- Lines up and backs the upright side seam between the front and rear shells of a robot's torso, one on each side. The seam is later filled, sanded and painted.
- Datum: ground, the torso's middle plane, and the seam plane.
- Shells: 3 mm ABS. Outside half width at the seam: 105 mm at 925 mm height, 119 at 955, 133 at 990, 143 at 1,035, 148 at 1,080, 155 at 1,148.
- Below: a bulkhead whose top is at 910 mm, over which the torso is lowered.
- Behind: a 40 mm hole for an arm support starts 13 mm behind the seam plane, at 1,094 mm height.
- Above 1,150 mm other parts bridge the seam.
- Load: hand pressure while sanding, later knocks.
- 300 a year.

A filled seam cracks if the two edges can move, so the rib must hold both shells along their length. It is routed from 15 mm ABS sheet, which bonds well to ABS shells and moves with them in heat.

The sheet's thickness lies across the seam, so each shell gets 7.5 mm of bonding width. That also keeps the rib 5.5 mm clear of the arm support's hole. The outer edge follows the shells' inner curve with 0.19 mm for adhesive at the rib's two faces. The shells' draft and curve open this to 0.4 to 0.5 mm at the seam, so it takes a gap-filling adhesive, not a thin solvent. The rib is bonded into one half first, and its free half then guides the other shell into line.

It is 8 mm deep inward, to stay stiff under sanding. It starts at 915 mm, 5 mm above the bulkhead, and ends at 1,145 mm, where other parts take over. The profile is symmetrical about the seam plane, so the same piece, turned round, fits the other side.

CAD program (FreeCAD, mm):

```python
"""Torso rib."""

import math
import FreeCAD as App
import Part
from FreeCAD import Vector

BODY_WALL = 3
SEAM_BOND = 0.19
BODY_RIB = (15, 8)
DRAFT = 1.5  # at the seams
SEAM_Y = 5  # between front and back halves
WAIST_Z = 905
TORSO_ROWS = [
    (885, 99, 71, 78, 2.8, 2.8),
    (907, 99, 71, 78, 2.8, 2.8),
    (925, 105, 88, 79, 2.8, 2.9),
    (955, 119, 120, 81, 2.8, 3.1),
    (990, 133, 143, 83, 2.8, 3.3),
    (1035, 143, 154, 84, 2.8, 3.5),
    (1080, 148, 140, 85, 2.7, 3.6),
    (1120, 152, 114, 83, 2.6, 3.5),
    (1148, 155, 93, 78, 2.4, 3.1),
    (1163, 154, 81, 72, 2.2, 2.7),
    (1171, 143, 74, 67, 2.1, 2.4),
    (1181, 106, 66, 62, 2.0, 2.1),
    (1190, 68, 58, 56, 2.0, 2.0),
    (1195, 56, 54, 53, 2.0, 2.0),
    (1203, 52, 52, 52, 2.0, 2.0),
    (1238, 52, 52, 52, 2.0, 2.0),
]


def blend(rows, keys):
    """A function from 0..1 to a row, on curves through the rows that never overshoot them; keys are the columns that measure the way."""
    steps = [math.dist([a[k] for k in keys], [b[k] for k in keys]) for a, b in zip(rows, rows[1:])]
    run = [0]
    for step in steps:
        run.append(run[-1] + step)
    rates = [[(v - u) / h for u, v in zip(a, b)] for a, b, h in zip(rows, rows[1:], steps)]
    inner = [[3 * (g + h) / ((g + 2 * h) / p + (2 * g + h) / q) if p * q > 0 else 0 for p, q in zip(a, b)] for a, b, g, h in zip(rates, rates[1:], steps, steps[1:])]
    slopes = [rates[0], *inner, rates[-1]]

    def row(s):
        way = s * run[-1]
        k = min(max(sum(r <= way for r in run) - 1, 0), len(steps) - 1)
        h = steps[k]
        t = (way - run[k]) / h
        return [(1 + 2 * t) * (1 - t) ** 2 * a + t * (1 - t) ** 2 * h * p + t * t * (3 - 2 * t) * b + t * t * (t - 1) * h * q for a, b, p, q in zip(rows[k], rows[k + 1], slopes[k], slopes[k + 1])]

    return row


def arch(turn, fullness):
    """Across (-1..1) and up (0..1) on a half section."""
    c, s = math.cos(turn * math.pi), math.sin(turn * math.pi)
    r = (abs(c) ** fullness + abs(s) ** fullness) ** (-1 / fullness)
    return r * c, r * s


class Skin:
    """Half of a sculpted body on one side of its seam. point(s, t) runs along the body with s and from seam to seam with t; pull points away from the seam."""

    def __init__(self, point, pull):
        self.point, self.pull = point, Vector(*pull)
        self.middle = (point(0.5, 0) + point(0.5, 1)) * 0.5
        self.sense = 1
        self.sense = math.copysign(1, self.normal(0.5, 0.5).dot(self.pull))

    def normal(self, s, t, e=0.004):
        out = (self.point(s + e, t) - self.point(s - e, t)).cross(self.point(s, t + e) - self.point(s, t - e))
        out.normalize()
        return out * self.sense

    def at(self, s, t, inset=0):
        """A point of the skin, drawn in by the draft and inset from the outside."""
        point, out = self.point(s, t), self.normal(s, t)
        drawn = (point - self.middle).dot(self.pull) * math.tan(math.radians(DRAFT))
        return point - out * inset - (out - self.pull * out.dot(self.pull)) * drawn

    def find(self, miss, s=0.5, t=0.5):
        """s and t of the place where both numbers that miss(point) gives are zero."""
        for _ in range(30):
            (f, g), (fs, gs), (ft, gt) = (miss(self.at(s + a, t + b)) for a, b in ((0, 0), (1e-4, 0), (0, 1e-4)))
            det = ((fs - f) * (gt - g) - (ft - f) * (gs - g)) * 1e4
            ds, dt = ((ft - f) * g - (gt - g) * f) / det, ((gs - g) * f - (fs - f) * g) / det
            s, t = s + max(-0.1, min(0.1, ds)), t + max(-0.1, min(0.1, dt))
            if abs(ds) + abs(dt) < 1e-7:
                break
        return s, t

    def station(self, z):
        """s at which the seam of an upright body reaches height z."""
        return self.find(lambda p: (p.z - z, p.y - self.middle.y), t=0)[0]

    def beside_seam(self, s, seam, away, inset):
        """The point at s that lies so far from seam 0 or 1."""
        near, far = seam, 0.5
        for _ in range(20):
            t = (near + far) / 2
            near, far = (t, far) if (self.at(s, t, inset) - self.middle).dot(self.pull) < away else (near, t)
        return self.at(s, t, inset)


def upright(rows, side):
    """The front (side -1) or back (side 1) half of a body that is given by level rows."""
    row = blend(rows, (0, 1))

    def point(s, t):
        z, half, front, back, *full = row(s)
        across, up = arch(t, full[side > 0])
        x, y = half * across, (back if side > 0 else front) * up
        return Vector(x, SEAM_Y + side * (SEAM_BOND / 2 + y), z)

    return Skin(point, (0, side, 0))


FRONT, BACK = -1, 1
TORSO = {side: upright(TORSO_ROWS, side) for side in (FRONT, BACK)}


def arcs(points, flat=0.03):
    """An arc through every three points, or a line where the arc would rise by less than flat."""
    edges = []
    for k in range(0, len(points) - 2, 2):
        a, b, c = points[k:k + 3]
        rise = (b - a).cross(c - a).Length / (c - a).Length
        curve = Part.LineSegment(a, c) if rise < flat else Part.Arc(a, b, c)
        edges.append(curve.toShape())
    return edges


def seam_rib(body, inset, size, first, last, seam=0, spots=40):
    """A flat rib that lies against both halves of a body, inset from their outside, from one station along a seam to another."""
    (thick, deep), skin = size, body[BACK]
    outer, inner = [], []
    for k in range(spots + 1):
        s = first + (last - first) * k / spots
        out = skin.normal(s, seam, 0.02)
        point = min((half.beside_seam(s, seam, thick / 2, inset) for half in body.values()), key=out.dot)
        for edge, p in ((outer, point), (inner, point - out * deep)):
            edge.append(Vector(p.x, -thick / 2, p.z))
    profile = Part.Wire([
        *arcs(outer),
        Part.makeLine(outer[-1], inner[-1]),
        *arcs(inner[::-2]),
        Part.makeLine(inner[0], outer[0]),
    ])
    return Part.Face(profile).extrude(Vector(0, thick, 0))


RING_T = 10
RING_Z = WAIST_Z - 5
TORSO_RIB_Z = (RING_Z + RING_T + 4, 1145)  # above it the arms and the neck flange bridge the seam
inset = BODY_WALL + SEAM_BOND
first, last = (TORSO[BACK].station(z) for z in TORSO_RIB_Z)

result = seam_rib(TORSO, inset, BODY_RIB, first, last, spots=32)
Part.show(result)
```
